Background: a mixer tube of 9 mm diameter lies in the open groove of a cooled metal rib. It needs a cover that keeps it there, keeps the room's warmth off, and comes away by hand at each tube change.

Measured from the tube's axis:
- The rib is 13 mm wide and 30 mm long, and its front edge stands 1 mm ahead of the axis.
- Each flank has a round hollow along its whole length, 3.2 mm in radius and 0.4 mm deep, centred 7 mm behind.
- An insulating jacket surrounds the rib from 5.5 mm behind the axis, with an opening 17.6 mm wide. The opening starts 2.2 mm below the rib and runs out at the jacket's upper edge, 2 mm above the rib; the cover ends level with that edge. The rib's base begins 13 mm behind.
- The tube presses on the cover only with its own weight and small knocks.
- Several changes a day, with gloved or sticky fingers. No loose fasteners.
- No moulds are available; 120 a year.

The cover has to be its own spring and an insulator, so I choose acetal. It is a U-section, milled from the end of a block in one pass round the profile.

The legs are 1.5 mm thick and stand 0.1 mm off the rib. A small barb on each reaches 0.3 mm inside the rib's width and drops into the hollow. Going on, each leg bends out 0.3 mm over about 11.5 mm, a strain of 1.5 × 1.5 × 0.3 / 11.5² = 0.5 %, or nearer 1 % if the corner radius is taken off the length. Acetal stands that many times. The jacket leaves 0.7 mm beside each leg for it.

The roof is 4 mm thick and touches the tube 4.5 mm ahead of the axis. Its inner corners have a 3.2 mm radius, which suits a stout cutter and ends just short of the rib. A notch in the roof gives a fingertip no hold: the tube lies right against the roof, so the finger goes in 4 mm, meets the tube and has nothing to get behind. That leaves the smooth flanks to pinch, which presses the legs on the rib and is no good with sticky fingers. So a fin stands along the middle of the roof's front, 5 mm thick and 15 mm high, with its last 3 mm thickened to 8 mm for finger and thumb to pull on. The thick edge is sloped underneath, and the fin's inner corners have the 3.2 mm radius too, so the same pass round the profile mills it.

The model, in build123d:

```python
"""Cover for the mixer tube. Snaps on the cooled rib and holds the tube in its groove; finger and thumb pull it off by the fin.
The tube's axis runs along z at x = -18, y = -52. The front is toward -y, the upper end toward +z, and the rib reaches from z = -82 to -52."""

import math
from build123d import *

ROD_Y = -52
MIXER_X = -18
MIXER_D = 9
JACKET_Z = (-98, -50)
COLD_Z = (-82, -52)
RIB_HALF = 6.5
CAP_WALL = 1.5
CAP_FRONT = -60.5
CAP_REAR = -42.5
CAP_BARB_Y = -45
CAP_BARB = 0.3
CAP_FIN = (5, 15)  # thickness and height
CAP_GRIP = (8, 3)  # the same of the fin's thick edge


def outline(points):
    """The face inside corners (u, v), or (u, v, radius) where they are rounded."""
    with BuildSketch() as face:
        Polygon(*[p[:2] for p in points], align=None)
        for radius in {p[2] for p in points if len(p) > 2}:
            fillet([v for v in face.vertices() if any(p[2:] == (radius,) and math.dist(p[:2], (v.X, v.Y)) < 1e-4 for p in points)], radius)
    return face.sketch


def mirrored(half):
    """An outline that is symmetric in u, from its right half."""
    return [*half, *((-p[0], *p[1:]) for p in reversed(half))]


def prism(axis, shape, span, mode=Mode.ADD):
    """Extrudes corners or a sketch between two limits on an axis. They are (y, z) for "x", (x, z) for "y" and (x, y) for "z"."""
    low, high = sorted(span)
    plane = {"x": Plane.YZ.offset(low), "y": Plane.XZ.offset(-high), "z": Plane.XY.offset(low)}[axis]
    extrude(plane * (outline(shape) if isinstance(shape, list) else shape), amount=high - low, dir=plane.z_dir, mode=mode)


inner, outer, roof = RIB_HALF + 0.1, RIB_HALF + 0.1 + CAP_WALL, ROD_Y - MIXER_D / 2
wall = [(inner, roof, 3.2), (inner, CAP_BARB_Y - 1), (RIB_HALF - CAP_BARB, CAP_BARB_Y), (inner, CAP_BARB_Y + 1), (inner, CAP_REAR), (outer, CAP_REAR), (outer, CAP_FRONT, 1.5)]
fin, edge, tip = CAP_FIN[0] / 2, CAP_GRIP[0] / 2, CAP_FRONT - CAP_FIN[1]
under = tip + CAP_GRIP[1]
grip = [(fin, CAP_FRONT, 3.2), (fin, under + edge - fin, 3.2), (edge, under), (edge, tip, 1)]  # sloped under the thick edge, for the cutter
with BuildPart() as cap:
    prism("z", [(MIXER_X + x, *rest) for x, *rest in mirrored([*wall, *grip])], (COLD_Z[0], JACKET_Z[1]))

result = cap.part
```
